This shaft lets the top of a motion base's leg swing sideways under the platform. It turns between two walls. From the joint centre, tapered roller bearings of 70 mm bore, 25 mm wide, seat against it at 134 mm outward and 154 mm inward, and an 85 mm lip seal, 10 mm wide, lies just before each. It is put in endways through a 110 mm bore. At the joint centre it carries two 80 mm bearing cups for a cross pin, 9 mm apart and 1 mm off centre. The leg's fork, 88 mm wide with a 64 mm slot, swings about that pin by up to 46° inward and 33° outward. The worst load is 102 kN across the shaft at the joint centre; with the leg at 46° it also pushes along the shaft with 73 kN. 360 a year, indoors and greased.

Held at both ends, the shaft bends most at its eye: 102 kN × 146.5 × 166.5/313 makes 8 kN m. The cups' bores leave two lugs of about 710 mm² there, some 91 mm apart, so they see about 123 N/mm². I use 42CrMo4, bought hardened and tempered.

The eye is 108 mm across, the most that passes a 110 mm bore with some room. Cones lead down to 85 mm, which is the seals' track, and then to 70 mm journals. These are 24 mm long, 1 mm less than the bearings, so a cap can't touch the shaft. The shoulders beside them pass the 73 kN to the bearings at about 60 N/mm², which is light for this steel.

The flats are 60 mm apart and leave 2 mm on each side in the fork's slot. Inward they run to 100 mm, because at 46° the fork's edge meets the shaft's round part as far as 92 mm from the centre. Outward 82 mm is enough. The shaft is turned from both ends, and both journals are ground in one holding, between centres. Plain ends would give the centres nothing to run in, so each end has a 60° centre hole, 10 mm across at its mouth, which is drilled before the shaft is turned. A centre's tip reaches 8.7 mm into it, and the 5 mm pilot hole goes 10 mm deep to clear that.

CAD program (CadQuery, mm):

```python
"""Upper shaft."""

import cadquery as cq

EDGE = 1
SHAFT_BEARING_BORE = 70
PIN_BEARING_OUTSIDE, PIN_BEARING_WIDTH = 80, 26
SHAFT_SEAL_BORE = 85
BEARING_PRESS = 0.04
JOURNAL_PRESS = 0.025
SHAFT_JOURNAL = SHAFT_BEARING_BORE + JOURNAL_PRESS
EYE_D = 108
EYE_W = 60
EYE_FLAT = 82
FORK_GAP = 64
PIN_SHIELD_T = 0.5
EYE_RIB = 9
EYE_RIB_D = 70
PIN_MIDDLE = PIN_SHIELD_T + PIN_BEARING_WIDTH + EYE_RIB / 2 - FORK_GAP / 2  # the pin's shoulder draws shields, cones and spacer against one ear
SPAN_AT = 144
EYE_AT, INNER_FLAT = 10, 100  # the eye stands outward of the middle, and its flats run further inward, where the fork swings furthest
OUTER_SHOULDER, INNER_SHOULDER, JOURNAL_L = SPAN_AT - EYE_AT, -SPAN_AT - EYE_AT, 24
CENTRE_D, CENTRE_PILOT_D, CENTRE_DEEP = 10, 5, 10  # the journals are ground between centres


def turned(plane, profile):
    """A solid turned about the plane's y axis from the corners of its outside: (diameter, position along the axis)."""
    points = [(0, profile[0][1]), *((d / 2, at) for d, at in profile), (0, profile[-1][1])]
    return cq.Workplane(plane).polyline(points).close().revolve(360, (0, 0, 0), (0, 1, 0))


def cut_eye(body, low):
    """Two flats from z = low to EYE_FLAT, and between them the seats of the pin's two bearings, parted by a rib."""
    for side in (1, -1):
        flat = cq.Workplane("XY").box(2 * EYE_D, 40, EYE_FLAT - low)
        body = body.cut(flat.translate((0, side * (EYE_W / 2 + 20), (low + EYE_FLAT) / 2)))
    seat_d = PIN_BEARING_OUTSIDE - BEARING_PRESS
    rib_low, rib_high = PIN_MIDDLE - EYE_RIB / 2, PIN_MIDDLE + EYE_RIB / 2
    bore = turned("XY", [
        (seat_d + 2 * EDGE, -EYE_W / 2),
        (seat_d, -EYE_W / 2 + EDGE),
        (seat_d, rib_low),
        (EYE_RIB_D, rib_low),
        (EYE_RIB_D, rib_high),
        (seat_d, rib_high),
        (seat_d, EYE_W / 2 - EDGE),
        (seat_d + 2 * EDGE, EYE_W / 2),
    ])
    return body.cut(bore)


INNER_END, OUTER_END = INNER_SHOULDER - JOURNAL_L, OUTER_SHOULDER + JOURNAL_L

shaft = turned("XZ", [
    (SHAFT_JOURNAL - 2 * EDGE, INNER_END),
    (SHAFT_JOURNAL, INNER_END + EDGE),
    (SHAFT_JOURNAL, INNER_SHOULDER),
    (SHAFT_SEAL_BORE - 2 * EDGE, INNER_SHOULDER),
    (SHAFT_SEAL_BORE, INNER_SHOULDER + EDGE),
    (SHAFT_SEAL_BORE, -65),
    (EYE_D, -45),
    (EYE_D, 45),
    (SHAFT_SEAL_BORE, 65),
    (SHAFT_SEAL_BORE, OUTER_SHOULDER - EDGE),
    (SHAFT_SEAL_BORE - 2 * EDGE, OUTER_SHOULDER),
    (SHAFT_JOURNAL, OUTER_SHOULDER),
    (SHAFT_JOURNAL, OUTER_END - EDGE),
    (SHAFT_JOURNAL - 2 * EDGE, OUTER_END),
])
shaft = cut_eye(shaft, -INNER_FLAT)

# 60 degree centre holes, with a pilot hole that clears the centre's tip
for end in (">Z", "<Z"):
    shaft = shaft.faces(end).workplane(origin=(0, 0, 0)).cskHole(CENTRE_PILOT_D, CENTRE_D, 60, CENTRE_DEEP)

result = shaft
```
